We want the washable cloth under a robot vacuum's floating mop plate. Datum: the floor under the robot's centre, x forward.

The plate's flat underside is 3.5 mm above the floor and carries four tapes, 12 × 80 and 0.5 thick, that hold the cloth. Its front edge is at x −3.5, where it is 203 wide. At x −46 it steps out to 280 and widens to 300 by x −67. The rear edge follows a 171 mm radius about the datum. A window for a roller spans x −96.5 to −138, about 50 wide at the front and 45 at the rear.

The finished edge should stand 3 mm past the plate outside and 0.5 mm inside its window, so that no plastic rubs on furniture. All edges will be bound with tape that adds 4 mm to the cut edge.

Water drips on at x −30, y 0 and ±55. The plate presses with 4 N. One per robot, 200,000 a year.

Microfibre cloth spreads the drips sideways, picks up fine dirt and survives washing. It is 3 mm thick, which with the 0.5 mm tapes fills the space between plate and floor.

The cut outline comes from the binding. The finished edge is 3 mm outside the plate and the binding adds 4 mm, so the cloth is cut 1 mm inside the plate's edge: about 298 mm wide and 165 mm long. The narrower front part reaches past the drip points, so the water lands on cloth well behind the front edge. The rear follows the robot's round tail.

The roller's window is cut 4 mm larger all round than its finished size, again for the binding. Corners are rounded, as tape can't be sewn neatly round a sharp one.

A steel-rule die cuts outline and window in one stroke, so they stay in line with the plate. The bindings are sewn on afterwards.

The part in CadQuery (millimetres):

```python
"""Mop pad."""

import cadquery as cq

REAR_ROLLER = -116
PAD_R = 174
PAD_TONGUE = 104.5
PAD_SHOULDER = -43
PAD_T = 3


def even(*half):
    """An outline that is symmetric about X, from its left half."""
    points = [*half, *[(x, -y) for x, y in half[::-1]]]
    return cq.Workplane("XY").polyline(points).close().extrude(PAD_T)


def grown(body, by):
    return (
        body.faces(">Z").wires().toPending()
        .offset2D(by)
        .extrude(-PAD_T, combine=False)
    )


def pad_plan():
    outline = even(
        (-0.5, PAD_TONGUE),
        (PAD_SHOULDER, PAD_TONGUE),
        (PAD_SHOULDER, 142),
        (-66, 153),
        (-190, 153),
    )
    disc = cq.Workplane("XY").circle(PAD_R).extrude(PAD_T)
    return disc.intersect(outline).edges("|Z").fillet(9)


def pad_window():
    return even((REAR_ROLLER + 19, 24.5), (REAR_ROLLER - 21.5, 22)).edges("|Z").fillet(6)


BINDING = 4

cloth = grown(pad_plan(), -BINDING).cut(grown(pad_window(), BINDING))

result = cloth
```
